Cable space in a robot's base, to be closed on the left and the right: 2,000 pieces a year, two per robot.

Heights are from the base's sole, angles from the rear about the turning axis. Each side stands on the foot's top at 28 mm and lies against a cast rim of 228 mm radius, which ends at 62 mm. Near the top it is backed by a half hoop, also of 228 mm radius, 30 mm high and centred at 360 mm.

Rim and hoop have M6 threads at 40°, 107° and 174°, at heights of 48 and 360 mm; the left side mirrors the right. A rear panel ends at 34° on each side. The two sides meet at 180°, under a strap.

The column's disc turns above, its underside at 386 mm. Expect spatter and knocks, but no working load.

Rim and hoop already hold the shape, so a thin skin is enough: 2 mm DC01, laser-cut flat with its holes, rolled to 230 mm outside radius and painted.

Left and right need not be different parts. If the top edge is put at 380 mm, the screw rows lie 20 mm from either edge. The piece can then be turned upside down and fits the other side, so one drawing and one stock item cover both. That height also leaves 6 mm under the turning disc.

The arc runs from 34.2° to 179.8°. Each end stops 0.2° short of its seam, which is 0.8 mm at this radius and takes up the error of rolling. Six 6.6 mm holes clear the M6 screws.

The model, in CadQuery:

```python
"""Drum shell."""

import math
import cadquery as cq

CLEAR = {3: 3.4, 4: 4.5, 5: 5.5, 6: 6.6, 8: 9, 10: 11, 12: 13.5, 20: 22}
FOOT_T = 28
DRUM_R, DRUM_T, DRUM_TOP, DRUM_SEAM, DRUM_EDGE, DRUM_GAP = 230, 2, 380, 34, 20, 0.2
DRUM_SCREW_ANGLES = (40, 107, 174)


def polar(r, angle):
    return r * math.cos(math.radians(angle)), r * math.sin(math.radians(angle))


def radial(r, angle, z):
    """The plane that touches an upright cylinder."""
    return cq.Plane(origin=(*polar(r, angle), z), xDir=(0, 0, 1), normal=(*polar(1, angle), 0))


def pierce(body, plane, d, points, reach=12):
    """Holes through the sheet that lies in the plane."""
    return body.cut(cq.Workplane(plane).pushPoints(points).circle(d / 2).extrude(reach / 2, both=True))


SHELL_ROLL = (DRUM_R, DRUM_T, FOOT_T, DRUM_TOP, DRUM_SEAM + DRUM_GAP, 180 - DRUM_GAP)


def rolled(r, t, z0, z1, start, end):
    """A rolled strip of outside radius r, between two angles."""
    upright = cq.Plane(origin=(0, 0, 0), xDir=(*polar(1, start), 0), normal=(*polar(1, start - 90), 0))
    return (
        cq.Workplane(upright)
        .polyline([(r - t, z0), (r, z0), (r, z1), (r - t, z1)])
        .close()
        .revolve(end - start, (0, 0, 0), (0, 1, 0))
    )


shell = rolled(*SHELL_ROLL)
for angle in DRUM_SCREW_ANGLES:
    shell = pierce(
        shell, radial(DRUM_R, angle, 0), CLEAR[6], [(FOOT_T + DRUM_EDGE, 0), (DRUM_TOP - DRUM_EDGE, 0)]
    )

result = shell
```
